- A drone's thin canopy needs stiffening across its width, and its sides must catch on the body without a visible latch. One piece does both, without piercing the canopy.
- Datum: centreline, on the top face of the hatch's rim; x across, z square to the rim.
- Canopy's inner face above it: about z = 43 at x = 0, 36 at 40, 26 at 60, 13 at 77.
- Hatch edge: x = ±77.4, closing in by 0.0375 mm per mm toward the tail; the rim is 1.5 mm thick.
- The seal lifts the canopy with about 30 N, shared by four catches, two of them on this piece.
- It must snap in by hand. It must also come free when a knob at the tail lifts the canopy, with no other release.
- Batteries lie below, so the middle must stay open.
- Used outdoors; 100 a year.

Two jobs meet here: a rib that follows the canopy, and two catches that let go under a steady pull. PA12 is tough enough to snap many times, and printing gives the curved back that the glue needs.

The rib is 8 mm wide and 5.4 deep. It hugs the canopy, so the space over the batteries stays free.

At each end a catch 12 mm wide and 5.5 thick reaches down through the hatch. The catches are stiff on purpose, and the bow between them is the spring. Each barb goes 0.8 mm under the rim, with 0.6 mm of play beside the edge.

The barb's back slopes at 45°. The seal's 7 or 8 N a catch holds it against the rim, while the knob's much larger pull slides it off. A long lead-in below the barb guides it in on closing. The catches follow the taper of the hatch edge, so they bear over their full width. The layers lie in the plane of the bow, where it bends.

The model, in CadQuery:

```python
"""Front canopy bow."""

import math
import cadquery as cq

BOND = 0.1  # glue line
WALL = 1.5
NOSE, TAIL = -454, 400
HULL = ((-380, 70, 62, 33), (-230, 107, 82, 80), (0, 108, 87, 133), (220, 93, 84, 123), (340, 78, 60, 98))  # y, half width, depth, height
FULL_BELOW, FULL_ABOVE = 2.8, 2.1
RIM_Z = 85
RIM_TILT = 5
RIM = cq.Location((0, 0, RIM_Z), (1, 0, 0), RIM_TILT)
HATCH = ((24, -262), (48, -232), (66, -180), (78, -90), (75, -10), (64, 95), (49, 190), (33, 238), (18, 260))
CANOPY_WALL = 1.1
BOW_Y, CANOPY_BOW, BOW_FOOT = (-75, 115), (8, 5.5), 3  # two bows stiffen the canopy, and their ends catch under the hatch's rim
CATCH_W, CATCH_T, CATCH_PLAY, BARB, BARB_LEAD = 12, 5.5, 0.6, 0.8, 5  # the catches are stiff, and the bow between them is their spring
sin, cos = (lambda a: math.sin(math.radians(a))), (lambda a: math.cos(math.radians(a)))


def oval(half, low, high, below=2.0, above=2.0, count=24):
    """Points round a section, from its keel. 2 is an ellipse, 3 is fuller."""
    points = []
    for k in range(count):
        across, up = sin(360 * k / count), -cos(360 * k / count)
        full, rise = (above, high) if up > 0 else (below, low)
        r = (abs(across) ** full + abs(up) ** full) ** (-1 / full)
        points.append((half * r * across, rise * r * up))
    return points


def ring(points):
    edge = cq.Edge.makeSpline([cq.Vector(*p) for p in points], periodic=True, parameters=list(range(len(points) + 1)))
    return cq.Wire.assembleEdges([edge])


def hull_row(y, inset=0.0):
    """Half width, depth and height of the teardrop at y: an ellipsoid, swelled to pass through the rows of HULL."""
    if inset:
        near = [[size - inset * cos(a) for size in hull_row(y + inset * sin(a))] for a in range(-88, 89, 2)]
        return [min(sizes) for sizes in zip(*near)]
    taper = lambda v: math.sqrt((v - NOSE) * (TAIL - v))
    weights = [math.prod((y - b[0]) / (a[0] - b[0]) for b in HULL if b is not a) * taper(y) / taper(a[0]) for a in HULL]
    return [sum(w * row[i] for w, row in zip(weights, HULL)) for i in (1, 2, 3)]


def hull_section(y, inset=0.0):
    return oval(*hull_row(y, inset), FULL_BELOW, FULL_ABOVE)


def hull(inset=0.0):
    middle, long, count = (NOSE + TAIL) / 2, (TAIL - NOSE) / 2 - inset, 24
    stations = [middle - long * cos(180 * k / count) for k in range(1, count)]
    return cq.Solid.makeLoft([ring([(x, y, z) for x, z in hull_section(y, inset)]) for y in stations])


BOWS = [RIM * cq.Location((0, y / cos(RIM_TILT), 0)) for y in BOW_Y]
place = BOWS[0]

(wide, deep), y = CANOPY_BOW, place.toTuple()[0][1] + WALL * sin(RIM_TILT)
(x0, y0), (x1, y1) = next(pair for pair in zip(HATCH, HATCH[1:]) if pair[1][1] > y)
taper = (x1 - x0) / (y1 - y0)
rim = x0 + taper * (y - y0)
back, inside, tip = rim - CATCH_PLAY, rim - CATCH_PLAY - CATCH_T, -WALL - BARB - BARB_LEAD

bow = (
    cq.Workplane("XY", origin=(0, 0, BOW_FOOT))
    .box(2 * inside + CATCH_T, wide, RIM_Z, centered=(True, True, False))
    .cut(cq.Workplane(obj=hull(CANOPY_WALL + deep).moved(place.inverse)))
)
profile = (
    (inside, RIM_Z / 3),
    (inside, tip),
    (back - 1.5, tip),
    (rim + BARB, -WALL - BARB - 0.5),
    (rim + BARB, -WALL - BARB),
    (back, CATCH_PLAY - WALL),
    (back, RIM_Z / 3),
)
for side in (-1, 1):
    # each catch runs along the slanting rim
    outline = cq.Wire.makePolygon(
        [cq.Vector(side * (x - taper * CATCH_W / 2), -CATCH_W / 2, z) for x, z in profile], close=True
    )
    catch = cq.Solid.extrudeLinear(outline, [], cq.Vector(side * taper * CATCH_W, CATCH_W, 0))
    bow = bow.union(cq.Workplane(obj=catch))
bow = bow.intersect(cq.Workplane(obj=hull(CANOPY_WALL + BOND).moved(place.inverse)))

result = bow
```
